A patrol robot's four dampers hang from its frame tubes by their top eyes. Each eye sits between two of these parts, one on each side of the tube.

- Frame tube: 25.4 mm square 6061 aluminium, corner radius 2.5 mm.
- Eye axis: 25 mm below the tube's underside, square to the tube's side faces.
- Eye with its shims: 25.4 mm wide, the same as the tube. Outside radius 13 mm.
- Pin: an M10 bolt through both parts.
- Load: 2.7 kN along the damper in a 3 g drop, shared by the pair. The damper swings up to 5° each way.
- Outdoors, with road spray.
- 1,200 a year.

The eye is as wide as the tube, so a flat plate on each side face lands in the right place with no bend or spacer. Plate in the tube's own alloy welds to it, and the laser cuts outline and hole in one go.

Thickness is 4.76 mm. Half of 2.7 kN on a 10 mm bolt gives 1,350 / (10 × 4.76) = 28 MPa of bearing pressure. Beside the 10.5 mm hole the 32 mm width leaves 102 mm², or 13 MPa. The spare strength is for the softened metal near the weld and for side knocks.

The lower end is a 16 mm radius about the hole. The plate laps 19.4 mm up the tube and stops 6 mm short of its top, so 3.5 mm of flat remains below the corner radius for a fillet weld.

CAD program (FreeCAD, mm):

```python
"""Damper lug."""

import FreeCAD as App
import Part
from FreeCAD import Vector

PLATE = 4.76
CLEAR = {2.5: 2.9, 3: 3.4, 4: 4.5, 5: 5.5, 6: 6.6, 8: 9, 10: 10.5}  # clearance holes

TUBE = 25.4
LUG_DROP = 25

top = LUG_DROP + TUBE - 6
outline = Part.Wire([
    Part.Arc(Vector(-16, 0, 0), Vector(0, -16, 0), Vector(16, 0, 0)).toShape(),
    Part.LineSegment(Vector(16, 0, 0), Vector(16, top, 0)).toShape(),
    Part.LineSegment(Vector(16, top, 0), Vector(-16, top, 0)).toShape(),
    Part.LineSegment(Vector(-16, top, 0), Vector(-16, 0, 0)).toShape(),
])
lug = Part.Face(outline).extrude(Vector(0, 0, PLATE))
lug = lug.cut(Part.makeCylinder(CLEAR[10] / 2, PLATE))

result = lug
Part.show(result)
```
